On top of an air filter, a 68 mm round head lets clean air out through a 4.5 mm hole in its middle, and this piece must cover that hole, seal it and pass the air on to an M5 fitting on the same axis, which has 4 mm of thread and an 8 mm hexagon. The head's flat top has three M4 threads, 10.5 mm deep, 120 degrees apart and 20 mm from the axis; laboratory staff must be able to take the piece off without tools, the air is at 0.35 bar, or 1 bar if a line blocks, and 40 are needed a year.

Staff open this by hand, so it is held by three wing screws, and its size follows from them. A disc of 55 mm leaves more than 5 mm of metal outside each 4.5 mm hole and gives the screws a full seat. It is turned from aluminium, drilled and anodised, with 1 mm chamfers because it is handled.

The thickness is 11 mm. An M4 x 20 wing screw then enters the head by 9 mm, and can't reach the bottom of the 10.5 mm thread before it clamps.

An O-ring, 8 x 2 mm, lies in a recess 12 mm across and 1.6 mm deep in the underside. The faces close metal to metal, so the ring is always squeezed by 20%, however hard someone turns the wings. At 1 bar the air lifts with only 0.1 x 113 mm² = 11 N. The M5 thread runs right through the middle and serves as the air passage too.

The model, in FreeCAD:

```python
"""Filter lid."""

import math

import FreeCAD as App
import Part
from FreeCAD import Vector

CLEARANCE = {2: 2.2, 2.5: 2.9, 3: 3.4, 4: 4.5, 5: 5.5, 6: 6.6, 8: 9}
RING_ROOM = 1.6
STACK_LID, WING_R = (55, 11), 20  # across, high


def polar(r, angle):
    return r * math.cos(math.radians(angle)), r * math.sin(math.radians(angle))


d, height = STACK_LID
lid = Part.makeCylinder(d / 2, height)
lid = lid.makeChamfer(1, [e for e in lid.Edges if isinstance(e.Curve, Part.Circle)])

holes = [Part.makeCylinder(5 / 2, height), Part.makeCylinder(12 / 2, RING_ROOM)]
for a in (0, 120, 240):
    holes.append(Part.makeCylinder(CLEARANCE[4] / 2, height, Vector(*polar(WING_R, a), 0)))
lid = lid.cut(holes)

result = lid
Part.show(result)
```
